Close the battery tray of a small quadcopter and carry its electrical socket. The joint to the tray is permanent.

Datum: the tray's front end, with z = 0 at the lid's underside. The tray is 27 long and 19.5 wide with 1.05 walls. The pack slides forward under hooks whose undersides are at z = 1.1.

The socket's body is 6.2 wide, 3.9 long and 2.6 high, and faces forward with its front at x = 22.0. Its contacts lie at z = 2.7. Each side has a groove 1.0 wide and 0.4 deep, centred at x = 23.4. Two tails, 2.5 apart, point down at x = 24.8 and must be joined to the cell inside. Plugging and unplugging may load the socket with 10 N. The body leaves room up to z = 4.2 over a width of 8.8 there. 200,000 a year.

The tray is closed for good, so the lid is ABS for welding to a tray of the same plastic. It is a 1.0 plate that covers the tray's full outline. Its top is 0.1 below the hooks, and its front edge is bevelled 1.2 x 0.5 to find its way under them. Two lips, 0.5 deep, locate it between the tray's side walls while it is welded.

The socket drops from above into a cradle 8.4 wide with walls of 1. Glue alone shouldn't take the plug's force, so two ribs, 0.9 wide, enter the socket's side grooves. At 10 N their shear is 10 / (2 x 0.9 x 2.6), or about 2 MPa.

A slot of 1.4 x 4.6 under the tails lets flat tabs through to the cell. The mould's two halves meet in that slot, so it needs no slide.

CAD program (FreeCAD, mm):

```python
"""Battery lid. The tray's front end lies at x = -11.8 here, and the lid's underside at z = 13.1."""

import math
import FreeCAD as App
import Part
from FreeCAD import Vector

WALL = 1
SLIGHT_DRAFT = 0.5
GAP = 0.1
BAY_SIDE = 11
BAY_Z = 3.2
BAY_FLOOR = BAY_Z + WALL
PACK_FRONT, PACK_REAR, PACK_SIDE, PACK_WALL, PACK_CORNER = -11.8, 15.2, 9.75, 1.05, 1.25
CELL_T = 7
CELL_SWELL = 0.75
PACK_Z = BAY_FLOOR + GAP
CELL_Z = PACK_Z + PACK_WALL
LID_Z = CELL_Z + CELL_T + CELL_SWELL
PACK_TOP = LID_Z + WALL
PACK_NOSE = (1.2, 0.5)  # length and depth of the lid's lead-in
CONTACT_PITCH = 2.5
CONTACT_D = 1
CONNECTOR_W = 6.2
MATING_X = 10.2
PLUG_H = 3
SOCKET_L = 3.9
SOCKET_H = 2.6
TAIL_X = 13
CRADLE_RIB_X = 11.6
CRADLE_RIB = (0.9, 0.4)
CONTACT_Z = PACK_TOP + 2 * GAP + PLUG_H / 2
HUMP_SIDE, HUMP_TOP = CONNECTOR_W / 2 + GAP + WALL, CONTACT_Z + SOCKET_H / 2


def oblong(x0, x1, half, corner, z):
    """Wire of a rectangle with rounded corners, lying at z."""
    centres = [
        Vector(x1 - corner, half - corner, z),
        Vector(x0 + corner, half - corner, z),
        Vector(x0 + corner, corner - half, z),
        Vector(x1 - corner, corner - half, z),
    ]
    arcs = [
        Part.ArcOfCircle(Part.Circle(c, Vector(0, 0, 1), corner), i * math.pi / 2, (i + 1) * math.pi / 2).toShape()
        for i, c in enumerate(centres)
    ]
    edges = []
    for i, arc in enumerate(arcs):
        following = arcs[(i + 1) % 4]
        start = arc.valueAt(arc.LastParameter)
        end = following.valueAt(following.FirstParameter)
        edges += [arc, Part.LineSegment(start, end).toShape()]
    return Part.Wire(edges)


def prism(wire, height):
    return Part.Face(wire).extrude(Vector(0, 0, height))


def case_outline(inset, z):
    return oblong(PACK_FRONT + inset, PACK_REAR - inset, PACK_SIDE - inset, max(PACK_CORNER - inset, 5 * GAP), z)


def edges_at(shape, z):
    return [e for e in shape.Edges if abs(e.BoundBox.ZMin - z) < 0.001 and abs(e.BoundBox.ZMax - z) < 0.001]


def cradle_outline(grow, z):
    """The socket's recess with its ribs, widened all round by grow."""
    x0, x1 = MATING_X - 1 - grow, MATING_X + SOCKET_L + GAP + grow
    side = CONNECTOR_W / 2 + GAP + grow
    rib_side = side - CRADLE_RIB[1]
    rib0 = CRADLE_RIB_X - CRADLE_RIB[0] / 2 + grow
    rib1 = CRADLE_RIB_X + CRADLE_RIB[0] / 2 - grow
    points = [
        (x0, -side), (rib0, -side), (rib0, -rib_side), (rib1, -rib_side), (rib1, -side), (x1, -side),
        (x1, side), (rib1, side), (rib1, rib_side), (rib0, rib_side), (rib0, side), (x0, side),
    ]
    return Part.makePolygon([Vector(x, y, z) for x, y in points + points[:1]])


def make_battery_lid():
    lid = prism(case_outline(0, LID_Z), PACK_TOP - LID_Z)
    lid = lid.makeChamfer(2 * GAP, edges_at(lid, PACK_TOP))
    nose = Part.makePolygon([
        Vector(PACK_FRONT, -BAY_SIDE, PACK_TOP),
        Vector(PACK_FRONT, -BAY_SIDE, PACK_TOP - PACK_NOSE[1]),
        Vector(PACK_FRONT + PACK_NOSE[0], -BAY_SIDE, PACK_TOP),
        Vector(PACK_FRONT, -BAY_SIDE, PACK_TOP),
    ])
    lid = lid.cut(Part.Face(nose).extrude(Vector(0, 2 * BAY_SIDE, 0)))

    # Two lips locate it in the case for welding
    lips = prism(case_outline(PACK_WALL + GAP / 2, LID_Z - 0.5), 0.5)
    lip_gap = PACK_SIDE - 2 * PACK_WALL
    lips = lips.cut(Part.makeBox(PACK_REAR - PACK_FRONT, 2 * lip_gap, 2, Vector(PACK_FRONT, -lip_gap, LID_Z - 1)))
    lid = lid.fuse(lips).removeSplitter()

    # The socket drops into a cradle, whose ribs take its push and pull; the tabs from its tails pass through a slot
    inset = (HUMP_TOP - LID_Z) * math.tan(math.radians(SLIGHT_DRAFT))
    hump_rear = PACK_REAR - GAP / 2
    hump = Part.makeLoft([
        oblong(MATING_X, hump_rear, HUMP_SIDE, 4 * GAP * 2 if False else 4 * GAP, LID_Z),
        oblong(MATING_X + inset, hump_rear - inset, HUMP_SIDE - inset, 4 * GAP - inset, HUMP_TOP),
    ], True, True)
    hump = hump.makeChamfer(2 * GAP, edges_at(hump, HUMP_TOP))
    lid = lid.fuse(hump).removeSplitter()
    lid = lid.cut(prism(cradle_outline(0, CONTACT_Z - SOCKET_H / 2), SOCKET_H))
    # The chamfer round the cradle's mouth
    mouth_z = HUMP_TOP - 2 * GAP
    mouth = prism(cradle_outline(2 * GAP, mouth_z), 4 * GAP)
    mouth = mouth.makeChamfer(2 * GAP, edges_at(mouth, mouth_z))
    lid = lid.cut(mouth)
    slot = oblong(TAIL_X - CONTACT_D * 0.7, TAIL_X + CONTACT_D * 0.7, CONTACT_PITCH - 2 * GAP, 3 * GAP, LID_Z)
    lid = lid.cut(prism(slot, CONTACT_Z - LID_Z))
    return lid.removeSplitter()


result = make_battery_lid()
Part.show(result)
```
